A glider banks by turning its battery cage inside the hull. The cage's motor drives a pinion that walks round a gear fixed to a spoked wheel. This is that gear.

Measured from the wheel's inner face, on the cage's axis:
- The wheel has a 32 H7 bearing seat. The bearing's outer ring lies 2 mm below the face and must be held there; that ring is 28.2 mm across inside, and the inner ring turns.
- Four 4.5 mm holes on a 44 mm circle take M4 screws from the far side.
- The pinion has 20 teeth of module 1 and runs 60 mm off the axis, its teeth from 7.5 to 15.5 mm.
- A turning shaft of 23 mm passes through the middle, and its 44 mm flange begins at 17 mm.

Worst torque is 18 N m, over ±82°, in dry air with little grease. Low mass counts. 30 a year.

With module 1, a 60 mm centre distance and 20 teeth on the pinion leave 100 teeth here, so the ratio is 5:1. At 18 N m the teeth carry 18 / 0.05 = 360 N. On a 7 mm face that gives about 115 MPa at the root, which 7075-T6 takes at a third of steel's weight. Hard anodising protects the flanks where grease is scarce.

The teeth lie 8 to 15 mm from the wheel, inside the pinion's width, and stop 2 mm short of the turning flange. A 54 mm hub fills the space back to the wheel and holds the four M4 threads.

A thin ring, 2 mm long, goes on from the hub into the bearing seat. It centres the gear on the cage's own axis and clamps the outer ring, which saves a separate retainer. Its 28.5 mm bore clears the inner ring and the shaft. The blank is turned first, then hobbed on that bore.

CAD program (build123d, mm):

```python
"""Roll gear. z = 0 is the teeth's face away from the wheel; z points toward the wheel, whose inner face lies at z = 15."""

import math
from typing import NamedTuple
from build123d import *

FORE = 1310
HULL_R = 125
UP, DOWN = (0, 0, 1), (0, 0, -1)
UNF, UNF_PITCH = 11.11, 1.27  # 7/16-20 UNF, the thread of subsea penetrators
PITCH = {3: 0.5, 4: 0.7, 5: 0.8, 6: 1, 8: 1.25, 10: 1.5, UNF: UNF_PITCH}


class Bore(NamedTuple):
    """A drilled hole, which may be tapped, countersunk or reamed."""

    at: tuple
    along: tuple
    d: float
    depth: float
    thread: float = 0
    pitch: float = 0
    tapped: float = 0
    sink: float = 0
    ream: float = 0


class Turned(NamedTuple):
    """Half a section about z. Points are (r, z), rising in z, or (r, z, radius) at the end of an arc, which a negative radius curves the other way; grooves and bays are (r, from, to), sloped bays the points of their floors."""

    outside: list
    inside: list = []
    grooves: list = []
    bays: list = []
    sloped: list = []


def polar(r, angle, centre=(0, 0)):
    return centre[0] + r * math.cos(math.radians(angle)), centre[1] + r * math.sin(math.radians(angle))


def circle_of(r, count, first=0, centre=(0, 0)):
    return [polar(r, first + 360 / count * k, centre) for k in range(count)]


def tan(angle):
    return math.tan(math.radians(angle))


def tapped(at, m, length, along=DOWN, pitch=0, depth=0):
    pitch = pitch or PITCH[m]
    return Bore(at, along, math.ceil(round(10 * (m - pitch), 3)) / 10, depth or length + 2 * pitch, m, pitch, length)


SPIGOT_L = 36


def backward(points):
    """The same lines and arcs, from the other end."""
    return [(*p[:2], *q[2:]) for p, q in zip(points[::-1], [()] + points[:0:-1])]


WHEEL_FLANGE = 8
WHEEL_T = 12
BEARING_6804 = (20, 32, 7)
FRONT_WHEEL_X = FORE + SPIGOT_L + WHEEL_FLANGE
GEAR_SCREWS = circle_of(22, 4, 45)
PLAY = 0.02  # of a bearing's seat H7
SEAT_R = (BEARING_6804[1] + PLAY) / 2
FRONT_PLATE_T = 4
FRONT_PLATE_X = 1316
FRONT_STUB_X = FRONT_PLATE_X + FRONT_PLATE_T
MODULE = 1
GEAR_TEETH = 100
BACKLASH = 0.08
GEAR_W = 7
PINION_HUB = 6
GEAR_HUB_R = 27
PINION_X = FRONT_STUB_X + 0.5
GEAR_X = PINION_X + PINION_HUB + 0.5
GEAR_L = FRONT_WHEEL_X - WHEEL_T - GEAR_X
GEAR_R = MODULE * (GEAR_TEETH + 2) / 2
ROLL_GEAR = Turned(
    [(GEAR_R, 0), (GEAR_R, GEAR_W), (GEAR_HUB_R, GEAR_W), (GEAR_HUB_R, GEAR_L), (SEAT_R - 0.03, GEAR_L), (SEAT_R - 0.03, GEAR_L + 1.7), (SEAT_R - 0.3, GEAR_L + 2)],
    [(SEAT_R - 1.75, 0), (SEAT_R - 1.75, GEAR_L + 2)],
)
GEAR_HOLES = [tapped((*p, GEAR_L), 4, 9.5, depth=GEAR_L + 1) for p in GEAR_SCREWS]


def half_section(shape):
    outside = shape.outside
    inside = shape.inside or [(0, outside[0][1]), (0, outside[-1][1])]
    with BuildSketch(Plane.XZ) as half:
        with BuildLine():
            ends = [[outside[k][:2], (inside[k][0], outside[k][1]), inside[k][:2]] for k in (0, -1)]
            for chain in (outside, inside, *ends):
                for a, b in zip(chain, chain[1:]):
                    if len(b) == 3 and b[2] > HULL_R:  # long, flat arcs are drawn as splines
                        arc = RadiusArc(a[:2], b[:2], -b[2], mode=Mode.PRIVATE)
                        Spline(*[arc @ (k / 8) for k in range(9)], tangents=(arc % 0, arc % 1))
                    elif len(b) == 3:
                        RadiusArc(a[:2], b[:2], -b[2])
                    elif a[:2] != b:
                        Line(a[:2], b)
        make_face()
        for cuts, side in ((shape.grooves, Align.MIN), (shape.bays, Align.MAX)):
            for r, start, end in cuts:
                with Locations((r, start)):
                    Rectangle(HULL_R, end - start, align=(side, Align.MIN), mode=Mode.SUBTRACT)
        for floor in shape.sloped:
            points = floor if floor[0][1] < floor[-1][1] else backward(floor)
            with BuildLine():
                for a, b in zip(points, points[1:]):
                    if len(b) == 3:
                        RadiusArc(a[:2], b[:2], -b[2])
                    else:
                        Line(a[:2], b)
                Polyline(points[-1][:2], (0, points[-1][1]), (0, points[0][1]), points[0])
            make_face(mode=Mode.SUBTRACT)
    return half.sketch


def hole_body(hole):
    """What drill, tap, reamer and countersink take out; a thread is plain, at its major diameter."""
    r, top = hole.d / 2, (hole.thread or hole.ream or hole.d) / 2
    step = hole.tapped or hole.depth - 0.5
    mouth = [(hole.sink / 2, 0), (top, hole.sink / 2 - top)] if hole.sink else [(top, 0)]
    with BuildPart() as body:
        with BuildSketch(Plane.XZ):
            Polygon((0, 0), *mouth, *([(top, step), (r, step)] if top > r else []), (r, hole.depth), (0, hole.depth + r / tan(59)), align=None)
        revolve(axis=Axis.Z)
    return Plane(hole.at, z_dir=hole.along).location * Rot(0, 0, 20) * body.part


def drill(holes):
    for hole in holes:
        add(hole_body(hole), mode=Mode.SUBTRACT)


def tooth_gaps(teeth, z):
    """The gaps of an involute gear of 20 degrees, with a tooth on +x."""
    pitch_r = MODULE * teeth / 2
    base_r, root_r, over_r = pitch_r * math.cos(math.radians(20)), pitch_r - 1.25 * MODULE, pitch_r + 1.2 * MODULE

    def flank(r):
        roll = math.acos(min(base_r / r, 1))
        return math.degrees((math.pi * MODULE / 2 + BACKLASH) / (2 * pitch_r) + math.tan(roll) - roll - tan(20) + math.radians(20))

    low = max(base_r, root_r)
    with BuildSketch() as gap:
        with BuildLine():
            for s in (-1, 1):
                ThreePointArc(*[polar(r, s * flank(r)) for r in (low, pitch_r + 0.1 * MODULE, over_r)])
                if low > root_r:
                    Line(polar(root_r, s * flank(low)), polar(low, s * flank(low)))
            for r in (root_r, over_r):
                Line(polar(r, -flank(r)), polar(r, flank(r)))
        make_face()
    with BuildSketch(Plane.XY.offset(z)) as gaps:
        with PolarLocations(0, teeth, 180 / teeth):
            add(gap.sketch)
    return gaps.sketch


with BuildPart() as gear:
    revolve(half_section(ROLL_GEAR), Axis.Z)
    drill(GEAR_HOLES)
    extrude(tooth_gaps(GEAR_TEETH, 0), GEAR_W, dir=UP, mode=Mode.SUBTRACT)

result = gear.part
```
